The power gear of a greenhouse robot sits under a welded hood on its deck. You design the right wall, as seen by someone who stands ahead of the robot and faces it. Datum: deck top, middle of the hood's length, outer face.

- It fits between the 2 mm front and rear walls, whose inner faces are 478 mm ahead and behind.
- A lid rim lies on its top edge: 289 mm high at the front, 360 mm at 413 mm ahead, 222 mm at the rear.
- Deck screws: M6 with 18 mm washers, 34 mm inside the outer face, at 300 mm ahead and 140 and 400 mm behind. The hood may sit 1 mm off.
- Air outlet: 88 mm opening, four M4 screws on an 82.5 mm square, 240 mm behind, 118 mm high.
- Battery switch: 58 mm boss, four M4 on a 55 mm square, 150 mm ahead, 170 mm high.
- Charging socket: 22 mm, 40 mm ahead, 170 mm high.
- A person may lean on it with 200 N. Sun, drips, low weight.
- 50 a year.

This wall has to weld to its neighbours, stand on the deck and hold three fittings, so it is one sheet with one fold. I choose 2 mm 5052-H32: it bends and welds well, resists damp air and weighs a third of steel.

The lower edge folds inward to a 46 mm foot. The screws lie 34 mm in, which leaves 12 mm to the foot's edge, enough for the 18 mm washers. Their holes are 8 mm, so the hood can shift 1 mm on its M6 screws. The foot also stiffens the long lower edge against a push.

The wall is 956 mm long, to drop between the end walls. Its top follows the rim's two slopes, so the rim rests on it along the whole length.

All openings are cut by laser with the outline: 88 mm for the outlet, 59 mm for the switch and 22.3 mm for the socket. It is powder coated once the hood is welded.

CAD program (OpenSCAD, mm):

```openscad
// Hood right side.

$fn = 96;

CLEAR_M4 = 4.5;  // ISO 273 medium
BUTTON_HOLE = 22.3;  // IEC 60947-5-1 panel hole
LOOSE_HOLE = 8;
SHEET = 2;
TUBE = 40;
RAIL_X = 185;
RAIL_OUT = RAIL_X + TUBE / 2;
DECK_PAD_HOLE = 11;
HOOD_W = 500;
HOOD_Y = 480;
HOOD_BROW = 296;
HOOD_CREST = [-415, 366];
HOOD_TAIL = 228;
HOOD_LINE = [[-HOOD_Y, HOOD_BROW], HOOD_CREST, [HOOD_Y, HOOD_TAIL]];
LID_GAP = 2;
HOOD_FOOT = 46;
HOOD_SCREW_YS = [-300, 140, 400];
FAN_SCREWS = 82.5;
FAN_HOLE = 88;
OUTLET_AT = [240, 118];
ISOLATOR_AT = [-150, 170];
CHARGE_AT = [-40, 170];
ISOLATOR_HOLE = 59;
ISOLATOR_SCREWS = 55;
eps = 0.01;

function left_normal(v) = [-v.y, v.x] / norm(v);

// The open polyline that runs gap to the left of points.
function beside(points, gap) =
    let (
        last = len(points) - 1,
        normals = [for (i = [1:last]) left_normal(points[i] - points[i - 1])]
    )
    [for (i = [0:last])
        let (m = normals[max(i - 1, 0)], n = normals[min(i, last - 1)])
        points[i] + gap * (m + n) / (1 + m * n)];

// The point at y on the line through a and b.
function on_line(a, b, y) = a + (b - a) * (y - a.x) / (b.x - a.x);

// Brow, crest and tail of the line that runs depth under the lid's top, from -y to y.
function hood_line(depth, y) =
    let (p = beside(HOOD_LINE, -depth))
    [on_line(p[0], p[1], -y), p[1], on_line(p[2], p[1], y)];

RIM_DEPTH = 2 * SHEET + LID_GAP;
RIM_LINE = hood_line(RIM_DEPTH, HOOD_Y - SHEET);  // the top of the four walls

y = HOOD_Y - SHEET;
foot = 2 * SHEET;

module screw_square(pitch) {
    for (i = [-1, 1], j = [-1, 1])
        translate([i, j] * pitch / 2) circle(d = CLEAR_M4);
}

module outline() {
    difference() {
        // The crest is rounded with a radius of SHEET.
        hull() {
            polygon([[-y, foot], [y, foot], RIM_LINE[2], RIM_LINE[0]]);
            translate(beside(HOOD_LINE, -RIM_DEPTH - SHEET)[1]) circle(SHEET);
        }
        translate(OUTLET_AT) {
            circle(d = FAN_HOLE);
            screw_square(FAN_SCREWS);
        }
        translate(CHARGE_AT) circle(d = BUTTON_HOLE);
        translate(ISOLATOR_AT) {
            circle(d = ISOLATOR_HOLE);
            screw_square(ISOLATOR_SCREWS);
        }
    }
}

// A flange bent inward from the foot of the wall, with an inside radius of t.
module flange(length, height, t) {
    centre = [-2 * t, 2 * t];
    rotate([90, 0, 0])
        linear_extrude(length, center = true)
            polygon([
                [0, 2 * t + eps],
                for (a = [0:-3:-90]) centre + 2 * t * [cos(a), sin(a)],
                [-height, 0],
                [-height, t],
                for (a = [-90:3:0]) centre + t * [cos(a), sin(a)],
                [-t, 2 * t + eps]
            ]);
}

difference() {
    union() {
        translate([-SHEET, 0, 0])
            rotate([90, 0, 90])
                linear_extrude(SHEET) outline();
        flange(2 * (y - 4), HOOD_FOOT, SHEET);
    }
    for (screw_y = HOOD_SCREW_YS)
        translate([RAIL_OUT + DECK_PAD_HOLE - HOOD_W / 2, screw_y, -eps])
            cylinder(d = LOOSE_HOLE, h = SHEET + 2 * eps);
}
```
